This pin hangs from the lid of a centrifuge and is what the latch grips. With the lid shut, and heights taken upward from the pin's tip, the lid's underside is at 26.5 mm and an M4 thread begins 2.5 mm above that; a 2 mm catch lies at 3.5 to 5.5 mm, and its edge springs in to 2.3 mm from the axis. On the way down, through a 12 mm bore, the pin pushes an ejector with an 8 mm crown before it, takes the catch's edge over from that crown and drives it aside. A slammed lid travels 1 mm too far, and a pull on the lid loads the pin with 160 N on the catch's side only. Yearly need: 3,000.

A round piece with a thread and a groove is turned from bar; free-cutting steel suits that, and nickel protects it.

The blunt tip is 6.4 mm across, narrower than the 8 mm crown, so it passes the catch's edge by 0.8 mm. A 30 degree cone then pushes the catch aside up to the 9.8 mm head. Behind the head the neck is 4 mm thick, which gives the catch an overlap of 2.6 mm. It is 4 mm long for a 2 mm catch, which leaves room for the slam.

The one-sided pull acts about 3.4 mm off the axis. At the 3 mm thread relief that gives 205 MPa of bending and 23 MPa of tension, under the 410 MPa or more at which drawn bar of this size yields. The shank's shoulder seats on the lid's underside, and a slot in the tip takes a screwdriver.

The model, in OpenSCAD:

```openscad
// Lid pin.

$fn = 96;
eps = 0.01;

PIN_SLOT = [1.5, 1];
LINER_Z = 191;
LATCH_Z = 169;
CATCH_T = 2;
CATCH_LOW = LATCH_Z - CATCH_T / 2;
// lid pin
HEAD_D = 9.8;
HEAD_L = 3.5;
NECK_D = 4;
NECK_L = 4;
TIP_D = 6.4;
RAMP = tan(30);
TIP_Z = CATCH_LOW - HEAD_L;
CONE_L = (HEAD_D - TIP_D) / 2 / RAMP;
STUD_L = 8;  // M4 stud with its thread relief

// Shoulder, thread relief and M4 stud, as [r, z] points.
function stud_end(z, shoulder) = [
    [shoulder, z],
    [1.5, z],
    [1.5, z + 1.5],
    [2, z + 1.5],
    [2, z + STUD_L - 0.5],
    [1.5, z + STUD_L],
    [0, z + STUD_L]
];

r = HEAD_D / 2;

module pin() {
    difference() {
        rotate_extrude()
            polygon(concat(
                [
                    [0, 0],
                    [TIP_D / 2, 0],
                    [r, CONE_L],
                    [r, HEAD_L],
                    [NECK_D / 2, HEAD_L],
                    [NECK_D / 2, HEAD_L + NECK_L],
                    [r, HEAD_L + NECK_L]
                ],
                stud_end(LINER_Z - TIP_Z, r)
            ));
        translate([-(HEAD_D + 1) / 2, -PIN_SLOT[0] / 2, -eps])
            cube([HEAD_D + 1, PIN_SLOT[0], PIN_SLOT[1] + eps]);
    }
}

pin();
```
